- Four of these hold two 5 mm bearing plates of a switch's drive parallel, 83 mm apart.
- The plates have 8.2 mm holes. M8 screws enter each end of the pillar by 9 to 11 mm.
- Pillar places across the plates, in mm: (0, 0), (116, 0), (116, 274) and (23.3, 115.4).
- The hand crank's 160 N·m can twist one plate against the other. The farthest pillar, 184 mm from the group's centre, then takes 160,000 × 184 / 61,600 = 480 N sideways.
- A lever turns 8 mm from the axis of one pillar.
- Another pillar carries a rubber buffer sleeve, 25 mm outside, which needs a wall of at least 5 mm. The opening springs hold a lever against it with about 220 N.
- All four are to be the same piece.
- Dry, dusty room; 8,000 a year.

The distance between the plates sets the end play of the shafts held between them, so the pillar is a plain bar faced to 83 mm, with its square ends as the seats.

The diameter is 14 mm. The passing lever would allow just under 16 mm and the buffer's wall 15 mm; 14 mm leaves about 1 mm at the lever and gives the sleeve a wall of 5.5 mm. Round the 8.2 mm holes a seat 2.4 mm wide remains.

When the crank twists the cage, the pillar bends in an S between the plates. At its ends, where the thread weakens it, that gives 480 N × 41.5 mm / 240 mm³ = 83 MPa. Free-cutting steel bears this, and it suits 8,000 pieces that are only faced, drilled and tapped. They are zinc plated.

Each end has an M8 thread 17 mm deep, so an 11 mm screw never reaches the bottom before it clamps. Both ends are alike, and the pillar cannot be fitted the wrong way round.

The model, in CadQuery:

```python
"""Cage pillar."""

import cadquery as cq

EDGE = 0.5
SHEET, PLATE = 4, 5
INSIDE = 301
OUTSIDE = INSIDE + SHEET
INNER_Y = -OUTSIDE - PLATE
OUTER_Y = -393
END_TAP = {"tap": 8, "depth": 17}
CAGE_PILLAR = (14, INNER_Y - OUTER_Y)

d, length = CAGE_PILLAR

result = (
    cq.Workplane("XY")
    .circle(d / 2)
    .extrude(length)
    .faces("<Z or >Z")
    .edges()
    .chamfer(EDGE)
    .faces(">Z")
    .workplane()
    .hole(END_TAP["tap"], END_TAP["depth"])
    .faces("<Z")
    .workplane()
    .hole(END_TAP["tap"], END_TAP["depth"])
)
```
